A heavy robot carriage is held to its track at four corners. At each, a bracket hangs from the frame and carries one roller above the rail and one below.

- Datum: the frame bar's outer face, the bracket's centreline, and heights from the floor.
- Frame bar: 353 to 417 high. It takes M16 screws at ±92 and 16 mm dowels at ±50, all 398 high.
- Rollers: 36 mm eccentric studs at 191.3 and 322.7 high. Each stud's nut and washer need a 30 mm grip. The roller's middle runs 26 mm inside the datum face.
- A wiper box bolts on at one side, left or right depending on the corner, 80 from the centreline. It has two M8 screws 22 outside the datum face, at 212 and 302 high.
- Load: up to 29 kN, up or down, in an emergency stop.
- Nothing may stand more than 55 mm outside the datum face.
- Dust; 400 a year.

I cast it in ductile iron. The shape has ears, a rounded foot and a sunk panel, and 400 a year pay for a pattern. The inner face carries 4 mm of stock and is milled flat. The outer sides have 2° of draft.

The body is 50 mm thick. Recesses 64 mm wide and 20 mm deep sink the nuts and leave the 30 mm grip. The ears widen to 230 mm only at the top, where the M16 screws sit in counterbores. The dowel holes are blind, 24 mm deep, and take the vertical load so that the screws don't have to.

The worst section is at the upper stud when the lower roller pulls. I count only 96 mm of width and the 38 mm left under the panel. Bending is then 29 kN × 45 mm / 23,100 mm³ = 56 MPa, and pull adds 8. Ductile iron bears several times that.

Both sides are milled flat at 80 mm and tapped M8, 14 mm deep, so that one bracket takes its wiper box at any corner.

CAD program (OpenSCAD, mm):

```openscad
// Roller bracket. Lies on its inner face, with y as the height over the floor.

$fn = 180;
eps = 0.01;

M8_PITCH = 1.25;
M8_TAP_DRILL = 6.8;
M16_CLEAR = 17.5;
STOCK = 4;  // on cast faces that are machined
FOOT_T = 19.05;
BEAM_H = 203.2;
BEAM_TOP = FOOT_T + BEAM_H;
SEAT_T = 19.05;
RAIL_T = 31.4;
RAIL_Z = BEAM_TOP + SEAT_T;
RAIL_MID = RAIL_Z + RAIL_T / 2;
DECK_Z = 436;
BRACKET_T = 50;
BRACKET_HALF = 80;
BRACKET_EAR = 115;
BRACKET_LOW = 100;
NUT_SINK = 20;
PANEL_SINK = 12;
BRACKET_SCREWS = [[-92, 398], [92, 398]];
BRACKET_SINK = 17;
BRACKET_DOWELS = [[-50, 398], [50, 398]];  // the dowels carry up to 29 kN in an emergency stop
ROLLER_D = 100;
ROLLER_STUD = 36;
ROLLER_Z = [for (side = [1, -1]) RAIL_MID + side * (RAIL_T + ROLLER_D) / 2];
WIPER_SEAT = 160;
WIPER_SCREWS = [[22, -45], [22, 45]];
SKIN_DRAFT = 2;
PANEL_DRAFT = 20;

// Outward normal of the edge from a to b, on a counterclockwise outline
function normal(a, b) = [b.y - a.y, a.x - b.x] / norm([b.x - a.x, b.y - a.y]);

// Arc at corner p = [u, v, radius] between a and b, with the outline moved in by inset
function corner(a, p, b, inset) =
    let (
        n1 = normal(a, p),
        n2 = normal(p, b),
        turn = atan2(n1.x * n2.y - n1.y * n2.x, n1 * n2),
        side = sign(turn),
        centre = [p.x, p.y] - side * p.z * (n1 + n2) / (1 + n1 * n2),
        start = atan2(n1.y, n1.x),
        steps = ceil($fn * abs(turn) / 360)
    )
    [for (k = [0 : steps])
        let (angle = start + turn * k / steps)
        centre + (side * p.z - inset) * [cos(angle), sin(angle)]];

// A closed outline through [u, v, corner radius]
function outline(points, inset = 0) =
    let (n = len(points))
    [for (i = [0 : n - 1])
        each corner(points[(i + n - 1) % n], points[i], points[(i + 1) % n], inset)];

// The drafted casting, from its machined inner face up
module bracket_body() {
    half = BRACKET_HALF + STOCK;
    ear = BRACKET_EAR;
    right = [
        [half, BRACKET_LOW, half - 1],
        [half, 350, 30],
        [ear, 385, 20],
        [ear, DECK_Z - 1, 8]
    ];
    points = concat(right, [for (i = [3 : -1 : 0]) [-right[i].x, right[i].y, right[i].z]]);

    low = outline(points, STOCK * tan(SKIN_DRAFT));
    high = outline(points, (STOCK + BRACKET_T) * tan(SKIN_DRAFT));
    n = len(low);

    polyhedron(
        points = concat(
            [for (p = low) [p.x, p.y, 0]],
            [for (p = high) [p.x, p.y, BRACKET_T]]
        ),
        faces = concat(
            [[for (i = [0 : n - 1]) i]],
            [[for (i = [2 * n - 1 : -1 : n]) i]],
            [for (i = [0 : n - 1]) [i, i + n, (i + 1) % n + n]],
            [for (i = [0 : n - 1]) [i, (i + 1) % n + n, (i + 1) % n]]
        ),
        convexity = 6
    );
}

module panel() {
    length = 272;
    width = 132;
    hull()
        for (side = [-1, 1])
            translate([0, RAIL_MID - 4 + side * (length - width) / 2, BRACKET_T - PANEL_SINK])
                cylinder(
                    h = PANEL_SINK + eps,
                    r1 = width / 2 - PANEL_SINK * tan(PANEL_DRAFT),
                    r2 = width / 2 + eps * tan(PANEL_DRAFT)
                );
}

// Holes down from the outer face
module drill(points, diameter, depth) {
    for (p = points)
        translate([p.x, p.y, BRACKET_T - depth])
            cylinder(h = depth + eps, d = diameter);
}

// Blind M8 threads, drilled three pitches deeper.
module tap_m8(depth) {
    translate([0, 0, -eps]) {
        cylinder(h = depth + eps, d = 8);
        cylinder(h = depth + 3 * M8_PITCH + eps, d = M8_TAP_DRILL);
    }
}

studs = [for (z = ROLLER_Z) [0, z]];

difference() {
    bracket_body();
    panel();

    drill(studs, 64, NUT_SINK);
    drill(studs, ROLLER_STUD, BRACKET_T + eps);
    drill(BRACKET_SCREWS, M16_CLEAR, BRACKET_T + eps);
    drill(BRACKET_SCREWS, 26, BRACKET_SINK);

    for (p = BRACKET_DOWELS)
        translate([p.x, p.y, -eps])
            cylinder(h = 24 + eps, d = 16);

    for (way = [1, -1]) {
        // Wiper seat
        translate([way * (BRACKET_HALF + 15), RAIL_MID, BRACKET_T / 2])
            cube([30, WIPER_SEAT, BRACKET_T + 2 * eps], center = true);

        for (s = WIPER_SCREWS)
            translate([way * BRACKET_HALF, RAIL_MID + s[1], s[0]])
                rotate([0, -way * 90, 0])
                    tap_m8(14);
    }
}
```
